Cleaners open a dirty-water tank every day to empty a basket. They should see how dirty it is before they open it, and need no tools. Please design the cover.

Datum: middle of the opening, in the roof's top face. The opening is 116 mm in x by 112 mm in y. A foam seal, 8 mm wide and 4.5 mm high, surrounds it, starting 5 mm outside the edge. Two M5 studs, 16 mm high, stand at (-50, -79) and (50, 79), each in a spacer 3 mm high and 14 mm wide. Knurled nuts go on top.

A suction fan's round flange, radius 83 mm, is centred at (35, -155) at the same height. A frame wall stands at x -79; behind the opening its lip turns in to x -47, with its front face at y 74. At x -55 a nut and the end of an M5 thread stand out from that face to y 71, level with the cover. The fan draws up to 9 kPa below outside pressure in the tank. Dirty water and detergent splash from below. One per machine, 300 a year.

Seeing inside calls for a clear sheet, and a flat part can be laser-cut, so I choose 6 mm clear acrylic. The laser leaves stress in the cut edges, and detergent would craze and crack them, first at the clamped ears. So each lid must be annealed after cutting, about 4 hours at 80 °C, and cooled slowly.

The pane measures 142 × 138 mm with 13 mm corners, which covers the seal to its outer edge. It stays 3 mm clear of the fan's flange, 8 mm clear of the frame wall, 5 mm clear of the wall's lip and 2 mm clear of the thread's end on it. Two ears, 26 mm wide, carry 6.6 mm holes over the studs. The wide holes let the lid drop on easily.

The spacers stop the lid 3 mm above the roof, so the foam is squeezed from 4.5 to 3 mm however hard someone turns the nuts. The ears don't crack from overtightening against soft foam.

Suction presses the pane down with about 0.009 × 126 × 122 mm = 138 N. Over a 130 mm span the middle sags about 0.2 mm. A 3 mm pane would sag eight times as far.

CAD program (CadQuery, mm):

```python
"""Recovery tank lid. z = 0 is its underside, 3 mm above the roof's top face; x and y count from the opening's middle."""

import math
import cadquery as cq

HATCH_HOLE = (116, 112)
HATCH_LAP = (5, 13)
LID_T = 6
LID_EARS = [(-50, -79), (50, 79)]

ears = (
    cq.Workplane("XY")
    .pushPoints([(x, y - math.copysign(10, y)) for x, y in LID_EARS])
    .rect(26, 42)
    .extrude(LID_T)
    .edges("|Z")
    .fillet(10)
)

lid = (
    cq.Workplane("XY")
    .rect(*[size + 2 * HATCH_LAP[1] for size in HATCH_HOLE])
    .extrude(LID_T)
    .edges("|Z")
    .fillet(HATCH_LAP[1])
    .union(ears)
    .faces(">Z")
    .workplane(origin=(0, 0, 0))
    .pushPoints(LID_EARS)
    .hole(6.6)
)

result = lid
```
